- Guides the sliding fork that tensions a rubber track on a tracked carrier.
- Datum: the idler's axle with the track taut, x forward. The fork slides from −10 to +40 mm.
- Fork: 90.8 mm wide and 70.6 mm high, its four long outer edges chamfered by 2.5 mm, from x = −22 to 99.
- Idler, between the fork's arms: 150 mm in diameter, 24 mm wide.
- A closing plate at x = 152 holds the tension screw, 14 mm above the axle.
- It is welded onto a beam 50 mm wide, whose top is 40 mm below the axle.
- The track pulls the idler forward with up to 7 kN, and down with up to 1.7 kN, as its lower run slopes to the ground. The screw's offset adds 98 N m of tilt.
- Runs in mud. The maker needs 400 a year.

A stock box tube is already a slideway. 100 × 80 × 4 mm measures 92 × 72 inside, which leaves the fork 1.2 mm of play in width and 1.4 mm in height: enough for paint and grit, and tight enough to take the tilt. That is at nominal size. The tube may be 0.8 mm small outside and 0.4 mm thick on each wall, which takes 1.6 mm and jams the fork. So I measure each bar before sawing, take only those at least 91.6 × 71.4 mm inside, and grind the inner weld seam flush where the fork runs. The inner corners may also be rounder than the 4 mm drawn, and catch the fork's chamfers. So the first piece of each bar, once ground, must let through a gauge of the fork's section, made 0.4 mm wider and higher for the paint on both. On the beam, the 80 mm height puts its middle on the axle's line.

I saw it 123 mm long, from x = 29 to 152. At the rear end of the travel, 60 mm of fork is still inside.

The idler is taller than the tube, so top and bottom walls are milled open from the rear, 30 mm wide and 98 mm deep. That leaves 3 mm beside the idler. Fully forward, the idler cuts the walls' inner faces 77 mm in, still within the slot's straight part, which ends at 83 mm.

S355 welds straight to the beam.

The model, in build123d:

```python
"""Tension guide. The origin is the middle of its rear end, 29 mm ahead of the idler's axle; x forward, z up."""

from build123d import *

TUBE_R = 4
GUIDE_X, GUIDE_W, GUIDE_H, GUIDE_WALL, GUIDE_R = (141, 264), 100, 80, 4, 8  # GUIDE_X counts from the carrier's rear face, 112 mm behind the axle
GUIDE_SLOT = (30, 98)  # room for the idler


def box_section(w, h, wall, r=TUBE_R):
    with BuildSketch(Plane.YZ) as section:
        RectangleRounded(w, h, r)
        RectangleRounded(w - 2 * wall, h - 2 * wall, r - wall, mode=Mode.SUBTRACT)
    return section.sketch


with BuildPart() as guide:
    extrude(box_section(GUIDE_W, GUIDE_H, GUIDE_WALL, GUIDE_R), amount=GUIDE_X[1] - GUIDE_X[0])
    with BuildSketch():
        SlotOverall(2 * GUIDE_SLOT[1], GUIDE_SLOT[0])
    extrude(amount=GUIDE_H, both=True, mode=Mode.SUBTRACT)

result = guide.part
```
